- Shell on the left of a robot's lower arm. It leads a 14 mm wire and hose bundle up to the elbow axis.
- Datum: elbow axis, on the joint plane with the arm; x forward, z up the arm, y outward.
- Arm below: M5 threads at (40, −229), (−44, −229), (−46, −171), (−2, −143). The bundle comes out of it between x = −36 and 22, below z = −186.
- At z = −242 it butts against a cover whose room continues into it.
- A flanged sleeve, 57.6 mm across, sits round the elbow axis; flange 78 mm, two M3 screws on 69 mm.
- A lid seats at y = 27.5, with M4 screws at (±52, −154), (±52, −63), (0, 52).
- The bundle's clip is held by an M5 screw at (−14, −168), its foot level with the lid's seat.
- The elbow turns 1.5 mm behind the joint plane.
- No joint loads; a person may lean on its top with 200 N.
- Yearly need: 4,000.

This is a tray for wires that must survive a shove. A356, gravity die cast with a sand core, gives the tray, its posts and its curved outside in one piece; the joint, lid seat and bore are then machined.

Floor and walls are 7 mm. Leaned on at the top, 210 mm above the last bolt, the section bears about 42,000 / 2,700 mm³ = 16 MPa.

The lower end stays open to the next room, and a window in the floor lets the bundle in from the arm. A 58 mm bore with a 1 mm lead-in takes the sleeve. The floor round it is faced to 80 mm, so the flange lies flat.

The lid's screws and the clip get posts that rise from the floor to the seat. Nothing stands behind the joint plane, where the elbow turns.

The part in CadQuery (millimetres):

```python
"""Arm cable housing. The axes run as in the brief, but the origin lies 448 mm below the elbow axis and 58.5 mm inward of the joint plane."""

import math
import cadquery as cq


def grid(us, vs):
    return [(u, v) for u in us for v in vs]


ARM_LENGTH = 448
ELBOW_AXIS = [(0, ARM_LENGTH)]
PITCH = {3: 0.5, 4: 0.7, 5: 0.8, 6: 1, 8: 1.25, 10: 1.5, 12: 1.75}
CLEAR = {3: 3.4, 4: 4.5, 5: 5.5, 6: 6.6, 8: 9, 10: 11, 12: 13.5}
SLEEVE_LEAD_IN = 1
DRAFT, FLANK_CROWN, SIDE_CROWN = 1.5, 4, 2
ARM = ((0, -78, 78, 56, 4), (15, -78, 78, 56, 4), (95, -67, 67, 56, 12), (150, -62, 62, 56.5, 22), (192, -62, 62, 79, 24),
       (228, -63, 63, 107, 22), (280, -64, 64, 115, 20), (400, -67, 67, 118, 18), (ARM_LENGTH, -67, 67, 118, 18))
ARM_STEP = 12
ARM_WALL = 7
STOCK, BLEND = 1.5, 2.5  # castings: stock on machined faces, and radius of inside corners
COVER_SCREW = 4
ARM_GAP = 58.5
ARM_COVER_Y = 86
ARM_COVER_FROM = 206
ARM_COVER_SPOTS = grid((-52, 52), (294, 385)) + [(0, ARM_LENGTH + 52)]
ARM_JOINT_SPOTS = [(40, 219), (-44, 219), (-46, 277), (-2, 305)]
ARM_FLOOR_Y = ARM_GAP + ARM_WALL
SLEEVE_D = 58

# holes: Y of the face, spots in X and Z, diameter, depth; a negative depth goes outward
ARM_COVER_THREADS = (ARM_COVER_Y, ARM_COVER_SPOTS, COVER_SCREW, 9)
ARM_HOUSING_PASSAGE = (ARM_COVER_Y + 20, ELBOW_AXIS, SLEEVE_D - 2 * STOCK, 70)
ARM_HOUSING_BOLTS = (ARM_FLOOR_Y, ARM_JOINT_SPOTS, CLEAR[5], 8)
ARM_HOUSING_SEATS = [(ARM_FLOOR_Y, ARM_JOINT_SPOTS, 10, -3), (ARM_FLOOR_Y, ELBOW_AXIS, 80, -3)]
SLEEVE_BORE = (ARM_FLOOR_Y, ELBOW_AXIS, SLEEVE_D, 9)
ARM_HOUSING_CLIP = (ARM_COVER_Y, [(-14, 280)], 5, 10)
SLEEVE_THREADS = (ARM_FLOOR_Y, [(0, ARM_LENGTH + 69 / 2), (0, ARM_LENGTH - 69 / 2)], 3, 8)


def row_outline(x, y0, y1, z, r):
    """The outline across the arm at height x: y0 to y1 wide, z high to both sides of the parting; drafted, crowned flanks and corners of radius r."""
    lean, low, high = (math.radians(t) for t in (DRAFT, FLANK_CROWN, 90 - SIDE_CROWN))
    a, b = (y1 - y0) / 2 - r * (math.cos(low) - math.cos(high)), z - r * (math.sin(high) - math.sin(low))
    p, q, u, v = math.cos(lean) - math.cos(low), math.cos(high), math.sin(low) - math.sin(lean), 1 - math.sin(high)
    spots = [((y1 - y0) / 2, 0)]
    for radius, first, last in (((a * v - b * q) / (p * v - u * q), lean, low), (r, low, high)):
        s, h = spots[-1]
        spots += [(s + radius * (math.cos(t) - math.cos(first)), h + radius * (math.sin(t) - math.sin(first))) for t in ((first + last) / 2, last)]
    spots += [(0, z), *((-s, h) for s, h in spots[::-1])]
    return cq.Wire.assembleEdges([
        cq.Edge.makeThreePointArc(*(cq.Vector((y0 + y1) / 2 + way * s, way * h, x) for s, h in spots[k:k + 3]))
        for way in (1, -1) for k in range(0, 10, 2)
    ])


def even(rows, step):
    """Rows at even steps, on curves that pass through the given ones and never overshoot them."""
    steps = [math.hypot(b[0] - a[0], max(abs(v - u) for u, v in zip(a[1:4], b[1:4]))) for a, b in zip(rows, rows[1:])]
    rates = [[(v - u) / h for u, v in zip(a, b)] for a, b, h in zip(rows, rows[1:], steps)]
    slopes = [rates[0], *([2 * p * q / (p + q) if p * q > 0 else 0 for p, q in zip(a, b)] for a, b in zip(rates, rates[1:])), rates[-1]]
    out, count = [], round(sum(steps) / step) + 1
    for i in range(count):
        s, k = i * sum(steps) / (count - 1), 0
        while k < len(steps) - 1 and s > steps[k]:
            s, k = s - steps[k], k + 1
        t, h = s / steps[k], steps[k]
        out.append([(1 + 2 * t) * (1 - t) ** 2 * a + t * (1 - t) ** 2 * h * p + t * t * (3 - 2 * t) * b + t * t * (t - 1) * h * q
                    for a, b, p, q in zip(rows[k], rows[k + 1], slopes[k], slopes[k + 1])])
    return out


def skin(rows, wall=0):
    """The arm's outer body, lofted through its rows; with wall, the room inside it. A barrel closes the top row about the elbow axis."""
    last = len(rows) - 1

    def inset(k, i):
        a, b = rows[max(k - 1, 0)], rows[min(k + 1, last)]
        return wall * math.hypot(1, (b[i] - a[i]) / (b[0] - a[0]))

    sized = [(x, y0 + inset(k, 1), y1 - inset(k, 2), z - inset(k, 3), max(r - max(inset(k, i) for i in (1, 2, 3)), 3)) for k, (x, y0, y1, z, r) in enumerate(rows)]
    wires = [row_outline(*row) for row in even(sized, ARM_STEP)]
    loft = cq.Solid.makeLoft(wires)

    top = sized[-1][0]
    left = cq.Solid.makeBox(200, 400, 20, cq.Vector(-200, -200, top - 10))
    half = cq.Face.makeFromWires(wires[-1]).intersect(left).Faces()[0]
    barrel = cq.Solid.revolve(half, 180.0, cq.Vector(0, 0, top), cq.Vector(0, 1, top))

    faces = cq.Workplane(obj=loft).faces("not >Z").vals() + cq.Workplane(obj=barrel).faces("not %PLANE").vals()
    return cq.Workplane(obj=cq.Solid.makeSolid(cq.Shell.makeShell(faces)))


def drill(level, spots, d, depth):
    """Plain round cutters, square to the face."""
    return cq.Workplane("XZ", origin=(0, level, 0)).pushPoints(spots).circle(d / 2).extrude(depth)


def tap(body, *features):
    """Each hole is drilled three pitches deeper than the thread."""
    for level, spots, d, depth in features:
        core = round(d - PITCH[d] + 0.01, 1)
        body = body.cut(drill(level, spots, d, depth)).cut(drill(level, spots, core, depth + 3 * PITCH[d]))
    return body


def bosses(holes, d, depth, out=30):
    """Leaves metal round these holes: taken out of a casting's room."""
    level, spots = holes[:2]
    return drill(level + out, spots, d, depth + out)


def arm_housing_room():
    beyond_wall = cq.Workplane(origin=(0, ARM_FLOOR_Y, 0)).box(200, 200, 600, centered=(True, False, False))
    return (
        skin(ARM, ARM_WALL)
        .intersect(beyond_wall)
        .faces("<Y").edges().fillet(BLEND)
        .cut(bosses(ARM_COVER_THREADS, 14, 30))
        .cut(bosses(ARM_HOUSING_CLIP, 12, 30))
        .cut(bosses(ARM_HOUSING_BOLTS, 14, 5, 1))
        .cut(bosses(SLEEVE_BORE, 84, 5, 1))
    )


# the casting, between the joint plane and the cover
limits = (
    cq.Workplane(origin=(0, ARM_GAP, ARM_COVER_FROM))
    .box(200, ARM_COVER_Y - ARM_GAP, 400, centered=(True, False, False))
)
housing = skin(ARM).intersect(limits).cut(arm_housing_room())

# cable passages, bolt holes and their seats
pocket = (
    cq.Workplane("XZ", origin=((-36 + 22) / 2, ARM_COVER_Y + 20, (190 + 262) / 2))
    .rect(22 + 36, 262 - 190)
    .extrude(70)
    .edges("|Y").fillet(10)
)
housing = housing.cut(drill(*ARM_HOUSING_PASSAGE)).cut(pocket)
for seat in ARM_HOUSING_SEATS:
    housing = housing.cut(drill(*seat))
housing = housing.cut(drill(*ARM_HOUSING_BOLTS))

# fitting bore for the sleeve, with a lead-in
level, _, d, depth = SLEEVE_BORE
r, lead = d / 2, SLEEVE_LEAD_IN
sleeve_bore = (
    cq.Workplane("XY", origin=(0, level, ARM_LENGTH))
    .polyline([(0, -depth), (r, -depth), (r, -lead), (r + lead + 1.2, 1.2), (r, 2), (0, 2)])
    .close()
    .revolve(360, (0, 0), (0, 1))
)
housing = housing.cut(sleeve_bore)

housing = tap(housing, ARM_COVER_THREADS, ARM_HOUSING_CLIP, SLEEVE_THREADS)

result = housing
```
